This is the bottom half of a hollow ball float for an oil skimmer head that works in coolant and oily wash water at up to 60 °C. The ball must displace at least 0.5 L, and this half may weigh 100 g at most. Dimensions are from the ball's centre.

- **Top half:** meets this one on the horizontal plane through the centre, with a flat ring face from 104 to 106 mm diameter. The joint has to be watertight for life.
- **Mounting socket:** a stainless 304 turned part on the vertical axis. A 10 mm round body passes out through the lowest point. Its 22 mm flange lies inside, domed to 50.2 mm radius, and is joined watertight.

Through the socket come at most 5.4 N when the float is pushed under, and 2 N m of bending from a knock. We need 900 a year and have no budget for press tools.

Two watertight joints for life mean welding, so the half is 304 sheet like the socket. With no press tools it is spun over a mandrel.

The flange's dome fixes the inside radius at 50.2 mm. In 0.6 mm sheet that makes a ball of 101.6 mm, which displaces 0.55 L, and a half of about 80 g. In 1 mm sheet it would weigh about 130 g, over the limit.

The half ball ends exactly at its widest plane, so it has no undercut and comes off the mandrel. There the sheet turns outward over a 1.2 mm radius into a flat lip, 106 mm across. The lip meets the top half face to face, and the two thin edges can be fused together without a backing inside the ball.

The hole at the bottom is 10.3 mm. It gives the socket's body 0.3 mm of play, and locates the shell for trimming.

The model, in CadQuery:

```python
"""Lower shell."""

import math

import cadquery as cq

FLOAT_D = 101.6
SHELL_T = 0.6
SEAM_D, SEAM_R = 106, 1.2  # flat lips, whose edges the weld melts into the round bead
SOCKET_D = 10
WELD_PLAY = 0.3  # of a spigot in its hole

OUTER_R = FLOAT_D / 2
INNER_R = OUTER_R - SHELL_T
HOLE_R = (SOCKET_D + WELD_PLAY) / 2

# The bend between ball and lip has one centre for both faces of the sheet
BEND_R = SEAM_R + SHELL_T
BEND_ANGLE = math.degrees(math.asin(BEND_R / (OUTER_R + SEAM_R)))
BEND_X = (OUTER_R + SEAM_R) * math.cos(math.radians(BEND_ANGLE))


def polar(r, angle, x=0, y=0):
    """Point at a radius and an angle in degrees about (x, y)."""
    return x + r * math.cos(math.radians(angle)), y + r * math.sin(math.radians(angle))


bend_middle = 135 - BEND_ANGLE / 2

# Spun half ball, open upward, with its rim at z = 0
result = (
    cq.Workplane("XZ")
    .moveTo(HOLE_R, -math.sqrt(OUTER_R**2 - HOLE_R**2))
    .threePointArc(polar(OUTER_R, -45), polar(OUTER_R, -BEND_ANGLE))
    .threePointArc(polar(SEAM_R, bend_middle, BEND_X, -BEND_R), (BEND_X, -SHELL_T))
    .lineTo(SEAM_D / 2, -SHELL_T)
    .lineTo(SEAM_D / 2, 0)
    .lineTo(BEND_X, 0)
    .threePointArc(polar(BEND_R, bend_middle, BEND_X, -BEND_R), polar(INNER_R, -BEND_ANGLE))
    .threePointArc(polar(INNER_R, -45), (HOLE_R, -math.sqrt(INNER_R**2 - HOLE_R**2)))
    .close()
    .revolve(360, (0, 0, 0), (0, 1, 0))
)
```
